- Keeps the stem's button in the valve disc, so that the stem can lift the disc yet turn in it.
- Measure from the disc's top face, where this part bears.
- Disc: M24 × 1.5 socket, threaded 11 mm deep, in a 34 mm boss with two spanner flats, 30 mm across.
- Button: 22 mm across; its upper face lies 9.0 mm below the datum when it pushes. It needs a few tenths of a millimetre of end play.
- Stem: the part goes on from the stem's far end, over an 18 mm thread.
- Bonnet: comes within 7 mm above the datum at full lift.
- Load: 1,400 N of lift, if the valve is fitted backwards at 10 bar; 30 N m in tightening.
- Immersed in water, oil or steam to 120 °C.
- Make 20,000 a year.

The 18 mm stem thread sets the bore at 18.5 mm, and the M24 socket sets the outside, so little wall is left between them. The ring that catches the button runs from 18.5 to 22 mm across, or 111 mm². At 1,400 N it bears 13 MPa, which brass C360 takes easily.

The spigot is 8.7 mm long. With the button's face 9.0 mm down, that leaves 0.3 mm of play once the head is tight on the disc. A relief behind the thread lets the head seat fully.

Hexagon bar gives the spanner flats without milling. It is sawn, turned from both ends and tumbled. At 27 mm across flats, the corners stay within the boss's 34 mm round. The head is 5 mm high and clears the bonnet by 2 mm.

The model, in OpenSCAD:

```openscad
// Disc nut. Its origin is on the face that bears on the disc.

$fn = 96;

LEAD_IN = 1;
HEX_CHAMFER = 30;  // angle at the corners of turned hexagons
RELIEF = 2.5;  // behind the fine threads
RELIEF_DEPTH = 1.1;
DISC_TOP = 16.5;
SOCKET_D = 24;
SOCKET_FLOOR = 3;
DISC_NUT_AF = 27;
DISC_NUT_HEAD = 5;
DISC_NUT_BORE = 18.5;
END_PLAY = 0.3;  // of the button under the disc nut
BUTTON = 4.5;
HEX_SLOPE = tan(HEX_CHAMFER);
DISC_NUT_SPIGOT = DISC_TOP - SOCKET_FLOOR - BUTTON - END_PLAY;

bore = DISC_NUT_BORE / 2;
thread = SOCKET_D / 2;
flat = DISC_NUT_AF / 2;

module hexagon() {
    linear_extrude(height = 2 * DISC_TOP, center = true)
        circle(r = flat / cos(30), $fn = 6);
}

module nut() {
    intersection() {
        rotate_extrude()
            polygon([
                [bore, -DISC_NUT_SPIGOT],
                [thread - LEAD_IN, -DISC_NUT_SPIGOT],
                [thread, LEAD_IN - DISC_NUT_SPIGOT],
                [thread, -RELIEF],
                [thread - RELIEF_DEPTH, -RELIEF],
                [thread - RELIEF_DEPTH, 0],
                [flat + 3, 0],
                [flat + 3, DISC_NUT_HEAD - 4 * HEX_SLOPE],
                [flat - 1, DISC_NUT_HEAD],
                [bore, DISC_NUT_HEAD]
            ]);
        hexagon();
    }
}

nut();
```
